In our robot's small arm, one servo at the shoulder moves the forearm through a rod. Design the lever between servo and rod. One a year, for indoor use.

The servo's horn is a flat disc of 20 mm diameter and 2.5 mm thick, with two M3 threads on a 14 mm circle. Its own centre screw must stay reachable. The rod pivots on an M3 screw clamped to the lever, 36 mm from the servo's axis. It runs on the same side of the lever as the horn, starting 0.3 mm beyond the horn's face, and is 4 mm thick. The screw's lock nut, 4 mm high, sits on the lever's other side.

On the other side the upper arm sweeps past, 4.4 mm from the horn's face and from 22 mm outside the axis. It is 11 mm wide and parallel to the rod, and a stop keeps the lever between 29° and 154° from it. The servo gives 0.3 N m in use and 0.92 N m at stall.

The upper arm leaves 4.4 mm, so the lever is a flat plate of 4 mm with a 21 mm hub against the horn and an 11 mm eye for the rod's screw. The screw's nut is too high for the 0.4 mm left, but it passes beside the upper arm: at 29° its centre is still 36 × sin 29° = 17 mm from the arm's centre line.

At stall the rod pulls with 0.92 / 0.036 = 26 N square to the lever. At the hub's edge, 25.5 mm from the pin, that bends the 10 × 4 mm arm at 26 × 25.5 / 67 = 10 MPa. At 154° the rod also loads the lever lengthwise, with 26 / tan 26° = 53 N. The rod's middle lies 4.3 mm beside the lever's, so this adds 53 × 4.3 / 27 = 8.4 MPa in bending and 53 / 40 = 1.3 MPa directly, 20 MPa in all. PETG, with about 45 MPa along its layers, takes this, so metal is not needed. The lever is printed flat, and its layers carry the bending.

The two 3.3 mm screw holes lie across the arm. Their heads sit in recesses 0.4 mm deep, so a 6 mm screw passes 3.6 mm of plastic and enters the horn by 2.4 mm, nearly its full thickness, without coming out behind. A 6 mm hole in the middle leaves the way to the horn's centre screw.

The part in CadQuery (millimetres):

```python
"""Crank. The servo's axis is z; the horn lies against the face at z = 4, and z = 0 faces the upper arm."""

import cadquery as cq

CLEAR = 3.3
PLATE = 4
ARM_CRANK = 36
HORN_CIRCLE = 14
HORN_SUNK = 0.4
ARM_EYE = 11

# A flat link along x with an eye at its end and a disc for the servo's horn at the origin
link = cq.Workplane("XY").box(ARM_CRANK, 10, PLATE, centered=(False, True, False))
eye = cq.Workplane("XY", origin=(ARM_CRANK, 0, 0)).circle(ARM_EYE / 2).extrude(PLATE)
hub = cq.Workplane("XY").circle(21 / 2).extrude(PLATE)

result = (
    link.union(eye)
    .union(hub)
    .faces(">Z")
    .workplane(origin=(0, 0, PLATE))
    .pushPoints([(0, 0)])
    .hole(6)
    .pushPoints([(ARM_CRANK, 0)])
    .hole(CLEAR)
    .faces("<Z")
    .workplane(origin=(0, 0, 0))
    .pushPoints([(0, s * HORN_CIRCLE / 2) for s in (1, -1)])
    .cboreHole(CLEAR, 6, HORN_SUNK)
)
```
